One half of a toy robot's foot gearbox lies on the −x side of the split x = 0; with y forwards and z from the floor, it carries a 2.5 mm wheel axle at (−22, 10) and gears on 2 mm pins, 15.5 to 16.5 mm long, at (−14.05, 14.2), (−5.5, 17) and (−5.5, 26.5), whose near faces lie at x 1.2, −1.2 and −4.2. The axle's collar starts at x 0.9, a wheel at x −11, the second gear is 14.75 mm across, and the lid's pin holes end at x 9.6; its posts take 2 × 6 mm screws at (6.6, 9.9), (−27.4, 22.7) and (−19.3, 50.2), each with a 3.75 mm spigot that reaches x −0.8; a motor, 20 mm across and 15 mm over its flats, stands above the last pin from z 40 to 65 with a 6 mm nose, a 10 mm tail, two tags on top 7.5 mm before and behind its axis, and two 0.8 mm leads. The shin has 4.2 mm sockets at (0, 10.5) and (−17, 25) from x −9.3; axle torque peaks at 74 mN·m, and 200,000 are needed a year.

Acetal lets the steel axle run straight in the moulded wall, with no bushes. The bore is 2.65 mm at its outer end, which guides the shaft, and widens slightly inwards so that the mould releases. Its boss runs on to 0.15 mm from the axle's collar and takes the thrust. Outside, its pad stops 0.5 mm short of the wheel.

Each pin stands in a blind 2.05 mm hole that ends at x −7.1. With the lid that gives 16.7 mm, enough for the longest pin. Bosses rise to 0.15 mm from each gear. The boss of the first pin must pass the second gear, whose teeth come within 1.6 mm of the pin's axis, so beyond that point it is only a half-moon.

Ribs cradle the motor, half-round seats locate its nose and tail, and a small block pinches the leads against the lid's. Two 4 mm pegs key the box in the shin. Walls are 1.5 mm, and three wells take the screws.

The part in CadQuery (millimetres):

```python
"""Gear case."""

import math
import cadquery as cq

RIB = 1.4
DRAFT = 1
CORE_DRAFT = 0.7
DEEP = 36                                     # past every wall: bosses and ribs end where they meet it
PILOT, CLEAR, WELL = 1.55, 2.3, 4.3           # diameters for the case screws
SPIGOT, SEAT = 0.8, 2.2                       # a post's spigot past the seam; a screw head above the seam
PIN_D = 2


def tan(degrees):
    return math.tan(math.radians(degrees))


def polar(at, radius, degrees):
    return at[0] + radius * math.cos(math.radians(degrees)), at[1] + radius * math.sin(math.radians(degrees))


def rect(a0, a1, b0, b1):
    return [(a0, b0), (a1, b0), (a1, b1), (a0, b1)]


def lathe(at, profile):
    """A body of revolution from its profile, (radius, h), with h along -X from the seam."""
    points = [(-h, r) for r, h in profile]
    return cq.Workplane("XY", origin=(0, *at)).polyline(points).close().revolve(360, (0, 0, 0), (1, 0, 0))


def peg(at, d, h0, h1, draft=DRAFT, lead=0):
    """A pin or bore, d across at h0, that narrows toward h1 by its draft and ends in a lead-in chamfer."""
    end, way = d / 2 - abs(h1 - h0) * tan(draft), math.copysign(1, h1 - h0)
    tip = [(end, h1 - way * lead), (end - lead, h1)] if lead else [(end, h1)]
    return lathe(at, [(0, h0), (d / 2, h0), *tip, (0, h1)])


def contour(corners, h, inset=0):
    """A closed outline of counterclockwise corners (y, z, radius), set in by inset."""
    points = [cq.Vector(c[0], c[1], 0) for c in corners]
    ends = []
    for k, corner in enumerate(corners):
        u = (points[k] - points[k - 1]).normalized()
        v = (points[(k + 1) % len(points)] - points[k]).normalized()
        tip = points[k] + cq.Vector(0, 0, 1).cross(u + v) * (inset / (1 + u.dot(v)))
        radius = corner[2] if len(corner) > 2 else 0
        if radius:
            radius -= inset * math.copysign(1, u.cross(v).z)
        half = math.acos(u.dot(v)) / 2
        leg = radius * math.tan(half)
        middle = tip + (v - u).normalized() * (radius * (1 / math.cos(half) - 1))
        ends.append([(p.x, p.y) for p in (tip - u * leg, middle, tip + v * leg)] + [radius])
    outline = cq.Workplane("YZ", origin=(-h, 0, 0)).moveTo(*ends[0][0])
    for k, (start, middle, end, radius) in enumerate(ends):
        if k:
            outline = outline.lineTo(*start)
        if radius:
            outline = outline.threePointArc(middle, end)
    return outline.close().val()


def prism(corners, h0, h1, draft=DRAFT, inset=0):
    """A rib, pad or window with that outline at h0, narrowing toward h1 by its draft."""
    wires = [contour(corners, h0, inset), contour(corners, h1, inset + abs(h1 - h0) * tan(draft))]
    return cq.Workplane(obj=cq.Solid.makeLoft(wires, True))


def well(at):
    """The screw's well and clearance hole."""
    r, socket, clear = WELL / 2, PILOT / 2 + 1.2, CLEAR / 2
    below = [(socket + 0.05, -1), (socket - 0.05, SPIGOT + 0.05), (clear, SPIGOT + 0.05)]
    return lathe(at, [(0, -1), *below, (clear, SEAT), (r, SEAT), (r + (DEEP - SEAT) * tan(CORE_DRAFT), DEEP), (0, DEEP)])


def rib(corners):
    """A rib from the wall, with that outline at its free edge."""
    return prism(corners, 0, DEEP, -CORE_DRAFT)


def bore(at, d, s0, s1):
    """A round seat across the seam, from s0 to s1 along Z."""
    return cq.Workplane("XY", origin=(0, at[0], at[1] + s0)).circle(d / 2).extrude(s1 - s0)


MODULE = 0.5
PINION_TEETH = 10
SECOND_TEETH = 28
THIRD_TEETH = 26
AXLE_TEETH = 26
WHEEL_D = 20
AXLE = (-22, WHEEL_D / 2)
AXLE_D = 2.5
COLLAR_X = 0.9
THIRD_WAY, SECOND_WAY, CROWN_WAY = 28, 18, 90  # each gear from the one it drives, degrees above forward
THIRD = polar(AXLE, MODULE * (AXLE_TEETH + PINION_TEETH) / 2, THIRD_WAY)
SECOND = polar(THIRD, MODULE * (THIRD_TEETH + PINION_TEETH) / 2, SECOND_WAY)
CROWN = polar(SECOND, MODULE * (SECOND_TEETH + PINION_TEETH) / 2, CROWN_WAY)
STEP = 2.4
GEAR_HUB = 3.9
SECOND_X = -1.2
END_PLAY = 0.15
THIRD_X = SECOND_X + STEP
CROWN_BACK = -4.2
MOTOR_Z = CROWN[1] + 13.5
MOTOR_CAN = 20
MOTOR_LENGTH = 25
MOTOR_NOSE = 6
MOTOR_TAIL = 10
MOTOR_TAG = 7.5
MOTOR_TOP = MOTOR_Z + MOTOR_LENGTH
CASE_HALF, CASE_WALL, CASE_PAD = 9.2, 1.5, 10.5
PIN_ROOM = 7.1
CASE = [(-30.9, 1.1, 8.9), (-16.5, 1.1, 6), (-8, 6.5, 3), (10, 6.5, 3.4), (10, 17, 4), (6.3, 24, 4), (6.3, 66.7, 2), (-17.3, 66.7, 2), (-17.3, 56, 2), (-22.7, 52, 3.4), (-22.7, 36, 4), (-30.9, 24, 4)]
CASE_SCREWS, CASE_PEGS, CASE_PEG = [(6.6, 9.9), (-27.4, 22.7), (-19.3, 50.2)], [(0, 10.5), (-17, 25)], 4
LEAD_GAP = 0.6
LEAD_CLAMP = (5, MOTOR_TOP + 3.9)

floor = CASE_HALF - CASE_WALL
front, back = CROWN[0] + MOTOR_CAN / 2 + 0.2, CROWN[0] - MOTOR_CAN / 2 - 0.2
# each up to its gear: diameter, and from the seam
bosses = {
    AXLE: (4.8, 0),
    THIRD: (4.8, 2 * END_PLAY - SECOND_X),
    SECOND: (GEAR_HUB, END_PLAY - SECOND_X),
    CROWN: (4.8, END_PLAY - CROWN_BACK),
}

hollow = (
    prism(CASE, 0, floor, inset=CASE_WALL)
    # motor cradle
    .cut(rib(rect(-27, front + 1, MOTOR_Z - CASE_WALL, MOTOR_Z - 0.1)))
    .cut(rib(rect(back - RIB, back - 0.1, MOTOR_Z - 1, 56)))
)
for at, (d, reach) in bosses.items():
    hollow = hollow.cut(peg(at, d, reach, CASE_HALF, -CORE_DRAFT))
for at in CASE_SCREWS:
    hollow = hollow.cut(peg(at, WELL + 2.5, 0, DEEP, -CORE_DRAFT))

case = prism(CASE, 0, CASE_HALF)
for at in CASE_PEGS:
    case = case.union(peg(at, CASE_PEG, CASE_HALF, CASE_HALF + 3.5, lead=0.4))
case = (
    case.union(peg(AXLE, 5, CASE_HALF, CASE_PAD))
    .union(prism(rect(LEAD_CLAMP[0] - 1, LEAD_CLAMP[0] + 1, MOTOR_TOP, LEAD_CLAMP[1] + 2.6), 0, 3.3))
    .cut(prism(rect(LEAD_CLAMP[0] - 2, LEAD_CLAMP[0] + 2, LEAD_CLAMP[1] - 1.6, LEAD_CLAMP[1] + 1.6), -1, LEAD_GAP / 2, 10))
    .cut(hollow)
)
for at in CASE_SCREWS:
    case = case.cut(well(at))
case = case.union(peg(AXLE, 4.8, 0, END_PLAY - COLLAR_X))

# up to the third gear, past the second
saddle = (
    prism([(-2.2, -2.1, 2), (0.5, -2.1), (0.5, 2.1), (-2.2, 2.1, 2)], 2 * END_PLAY - SECOND_X, END_PLAY - THIRD_X, CORE_DRAFT)
    .rotate((0, 0, 0), (1, 0, 0), SECOND_WAY)
    .translate((0, *THIRD))
)
case = case.union(saddle)

for at in (THIRD, SECOND, CROWN):
    case = case.cut(peg(at, PIN_D + 0.05, -2, PIN_ROOM, 0))
case = (
    case.cut(peg(AXLE, AXLE_D + 0.15, CASE_PAD, -2, -0.55))
    .cut(bore((CROWN[0], MOTOR_Z), MOTOR_NOSE + 0.1, -2, 0.5))
    .cut(bore((CROWN[0], MOTOR_TOP), MOTOR_TAIL + 0.2, -0.5, 3))
    # for the tags
    .cut(prism(rect(CROWN[0] - MOTOR_TAG - 1.6, CROWN[0] + MOTOR_TAG + 1.6, MOTOR_TOP - 1, MOTOR_TOP + 3), -1, 1.4, 5))
)

result = case
```
